Behind the grinder's travelling column, the cross ways and the ball screw's well lie open. This cover travels with the column and keeps grit and coolant off them.

Heights are from the floor, distances rearward from the column's front face.

- The slide under the column is 852 wide, its top at 800 and its rear edge at 720.
- The column's foot stands on it, 690 wide and flush with that edge.
- The ways reach up to 700. The base's deck lies at 650, between side rims 8 high and 872 apart. A rim of the same height crosses the base's rear end, under the cover's sides.
- With the column fully forward, the base ends at 1287. The column then moves back by 560.
- The cross drive on the base's end reaches up to 615.

A flat plate, designed separately, closes the cover's rear. Keep at least 25 between it and the base, for fingers. We build 60 machines a year, with one cover each.

The cover has to span the ways from the slide to beyond the base's end, and touch nothing but the slide. I fold it from 2 mm DC01 sheet and paint it. At 60 a year a laser and a press brake need no tools of their own.

Two folds make a channel 864 wide and 142 deep. It carries its own 12 kg over the 597 mm behind the slide. Its sides pass 4 mm from the slide and 4 mm inside the base's rims. They end at 660, which is 2 above the rims and 45 above the cross drive.

The channel runs from 590 to 1317, so the end plate stops 30 behind the base. A notch of 700 × 134 in the top clears the column's foot by 5 at each side and 4 behind. The tongues left beside it are 82 wide, lie on the slide and take two M6 screws each.

The 4 mm behind the foot are also behind the slide: left bare, they are a slot 700 long that lets coolant and grit through to the well and the ways. I close it with a strip of closed-cell NBR foam, 6 thick, 20 high and 700 long. It is glued to the rear faces of slide and foot before the cover goes on, its top 5 above the slide. The cover is then pushed on from behind, and the notch's edge squeezes the strip to 4. Slide, foot and cover travel together, so nothing rubs on the foam.

CAD program (CadQuery, mm):

```python
"""Way cover."""

import cadquery as cq

SIDES = (-1, 1)
CLEARANCE = {4: 4.5, 5: 5.5, 6: 6.6, 8: 9, 10: 11, 12: 13.5, 16: 17.5, 20: 22, 24: 26}

CROSS_FRONT = 427
BASE_END = 1714
BASE_DECK = 650
SLIDE_X = 426
SLIDE_TOP = 800
COLUMN_BACK = 720
WAY_COVER_X, WAY_COVER_HEM, WAY_COVER_FRONT = SLIDE_X + 6, BASE_DECK + 10, 590
WAY_COVER_END = BASE_END - CROSS_FRONT + 30  # its end plate stays 30 clear of the base, for fingers
WAY_COVER_SCREWS = [(s * 385, y) for s in SIDES for y in (620, 700)]
SHEET = 2


def block(x0, x1, y0, y1, z0, z1):
    return cq.Workplane("XY", origin=(x0, y0, z0)).box(x1 - x0, y1 - y0, z1 - z0, centered=False)


def hood(x, top, radius):
    """A block along the ways, its upper long edges rounded."""
    return (
        block(-x, x, WAY_COVER_FRONT, WAY_COVER_END, WAY_COVER_HEM, top)
        .edges("|Y and >Z")
        .fillet(radius)
    )


# each bend has an inside radius of one thickness
cover = hood(WAY_COVER_X, SLIDE_TOP + SHEET, 2 * SHEET).cut(hood(WAY_COVER_X - SHEET, SLIDE_TOP, SHEET))

# a foam strip on the rear faces of slide and foot fills the 4 behind them
cover = cover.cut(block(-350, 350, WAY_COVER_FRONT, COLUMN_BACK + 4, SLIDE_TOP, SLIDE_TOP + SHEET))

screw_holes = (
    cq.Workplane("XY", origin=(0, 0, SLIDE_TOP))
    .pushPoints(WAY_COVER_SCREWS)
    .circle(CLEARANCE[6] / 2)
    .extrude(SHEET)
)
cover = cover.cut(screw_holes)

result = cover
```
